This short shaft carries the undriven end of a long cleaning brush, and it lets the brush be changed on site. Distances run inward from the end plate's inner face.

1. The bearing's inner ring has a 15 mm bore, from 2 to 20.5. The shaft must float in it, since brush and frame grow differently in the sun.
2. The brush's end plug starts at 78. Its 15 mm bore is 39 deep and opens into a hollow core. A 6 mm bolt crosses it at 93.
3. To free the brush, this shaft is pushed into the core. The brush then moves 31 toward the plate, and the shaft must still clear the bearing. It must not vanish into the core.
4. The housing is closed behind the bearing: nothing may stand out past the datum.
5. Load: 125 N across the shaft at the plug; 300 rpm; dust and dew.
6. 500 a year.

Floating and retracting both call for one plain diameter, so the stub is 14.98 mm all along its 107 mm, from 2 to 109. It is turned from 303 stainless, which cuts freely and needs no coating that would spoil the sliding fit.

A groove at 26 takes a 12 mm snap clip. When the cross bolt is out, the stub slides 52 mm into the core before the clip meets the plug. Its end is then at 54. After the brush has moved 31 it is at 23, still 2.5 clear of the bearing.

Bending is mild: 125 N x 71 mm / 330 mm³ = 27 MPa at the plug, and less at the groove.

The nose has a slim 3 mm lead-in that finds the plug's bore, and a 6.2 mm cross hole takes the bolt.

The model, in build123d:

```python
"""Idle stub. z = 0 is the end plate's inner face and z points outward, so distances inward are negative."""

from build123d import *

SPAN = 2496  # between the end plates
SLIP = 0.02  # what a shaft is under its hub's bore
CORE_D = 50
CORE_L = 2334
CROSS_BOLT_AT = 12
CROSS_HOLE = 6.2
STUB_D, STUB_IN, STUB_LEAD_IN, IDLE_STUB_END = 15, 28, 1.5, -2
STUB_CLIP_Z, STUB_GROOVE = -26, (12, 1.35)  # DIN 6799, 12
CORE_END = CORE_L / 2 - SPAN / 2  # where the brush's core ends, along z


def turned(*points):
    """A solid of revolution about z through the points (radius, z)."""
    with BuildPart() as solid:
        with BuildSketch(Plane.XZ):
            Polygon(*points, align=None)
        revolve(axis=Axis.Z)
    return solid.part


def radial(angle, r, z):
    """A place on a cylinder about z, with its own z pointing out."""
    return Rot(0, 0, angle) * Pos(r, 0, z) * Rot(0, 90, 0)


STUB_START, STUB_R = CORE_END - STUB_IN, (STUB_D - SLIP) / 2
STUB_NOSE = [(0, STUB_START), (STUB_R - STUB_LEAD_IN, STUB_START), (STUB_R, STUB_START + 2 * STUB_LEAD_IN)]

root, clip = STUB_GROOVE[0] / 2, STUB_CLIP_Z + STUB_GROOVE[1]
with BuildPart() as stub:
    add(turned(*STUB_NOSE, (STUB_R, STUB_CLIP_Z), (root, STUB_CLIP_Z), (root, clip), (STUB_R, clip),
               (STUB_R, IDLE_STUB_END - 1), (STUB_R - 1, IDLE_STUB_END), (0, IDLE_STUB_END)))
    with Locations(radial(90, 0, CORE_END - CROSS_BOLT_AT)):
        Cylinder(CROSS_HOLE / 2, CORE_D, mode=Mode.SUBTRACT)

result = stub.part
```
